A steel gear in a small servo turns at up to 690 rpm on a fixed, hardened 1.5 mm pin, and this bush is its bearing. The gear has a 2.33 mm bore, 4.3 long, starting at z = 0 and running up; its thrust face on the housing lies lower, at z −1.9, and in between, from z −1.6 to −0.4, a neighbouring wheel's teeth sweep to within 1.75 mm of the pin's axis. Tooth forces on the bush stay under 100 N at stall, in grease and indoor air. The train takes one per servo, 100,000 a year.

The gear must be held 1.9 mm above its thrust face, where a wheel's teeth pass close by. A long, slim head does this: 1.8 mm high and 2.8 across, it clears those teeth by 0.35 mm and leaves 0.1 of end float.

The shank is 2.3 mm across and 4.2 long, with a little room in the gear's bore for adhesive. The head's shoulder sets the gear's height.

Phosphor bronze runs well on hardened steel. With the bore going right through, the pressure is 100 / (1.5 x 6.0) = 11 MPa, which is light for it. The bore is 0.02 mm over the pin, so that the gear hardly tilts or shifts, and that calls for reaming.

Turning from bar gives head, shank and bore in one clamping, so they are concentric. Edges are broken by 0.06 mm only, since the shank's wall is just 0.39.

The model, in CadQuery:

```python
"""Gear bush 2."""

import cadquery as cq

bush_d = 2.3
bush_length = 4.2
bush_head_d = 2.8
bush_head_h = 1.8
pin_d = 1.5
running_play = 0.02
bush_break = 0.06

part = (
    cq.Workplane("XY")
    .circle(bush_head_d / 2)
    .extrude(-bush_head_h)
    .faces(">Z")
    .workplane()
    .circle(bush_d / 2)
    .extrude(bush_length)
    .faces(">Z")
    .workplane()
    .hole(pin_d + running_play)
)

bottom_bore_edge = part.faces("<Z").edges(cq.selectors.RadiusNthSelector(0))
result = part.faces(">Z").edges().add(bottom_bore_edge).chamfer(bush_break)
```
